A tube laser machine stands on a long welded bed. Under its portal the feet must stand wider than the bed, and this part joins the bed's side to the outer leg.

Heights are from the floor, distances from the bed's centreline.

- Bed beam: upright outer face at 510, from height 550 to 800.
- Leg: top at height 550, centred at 690; it measures 150 along the bed and 130 across it.
- A cabin wall starts at 763; nothing may touch it.
- Load: 6 kN upward from the leg, steady, with light shocks from the slides above.
- Indoors, dusty.
- 120 a year.

The part is a short cantilever: 6 kN acts 180 mm outside the beam's face, a moment of 1.08 kN m. I take S235 hollow section, 150 x 250 x 8, sawn square. Its height fills the space from 550 to 800, so the leg fits directly underneath and the joint to the beam is as deep as it can be. Its 150 width matches the leg's, so both side walls stand over the leg's edges.

At 245 mm long it ends at 755, flush with the leg's outer face and 8 mm short of the cabin wall. The stress is about 1,080,000 / 418,000 = 2.6 N/mm², so the section is chosen for its joints and stiffness, not for strength. Two saw cuts make the whole part; there are no holes.

CAD program (CadQuery, mm):

```python
"""Portal spur."""

import cadquery as cq

FRONT_LEG = (8135, 690)
BEAM = (150, 250, 8)
BEAM_Y = 435
BEAM_OUT = BEAM_Y + BEAM[0] / 2
LEG_DEPTH = 130


def tube(section, length):
    """A hollow section from the origin, lying along y; its height is upright."""
    width, height, wall = section
    outer = cq.Workplane("XZ").rect(width, height).extrude(-length).edges("|Y").fillet(2 * wall)
    inner = cq.Workplane("XZ").rect(width - 2 * wall, height - 2 * wall).extrude(-length).edges("|Y").fillet(wall)
    return outer.cut(inner)


def make_portal_spur():
    """Sets the front legs wide, under the portal.
    The origin is the middle of the inner end, on the beam's face: 510 from the bed's centreline and 675 above the floor; y points outward, z up."""
    return tube(BEAM, FRONT_LEG[1] + LEG_DEPTH / 2 - BEAM_OUT)


result = make_portal_spur()
```
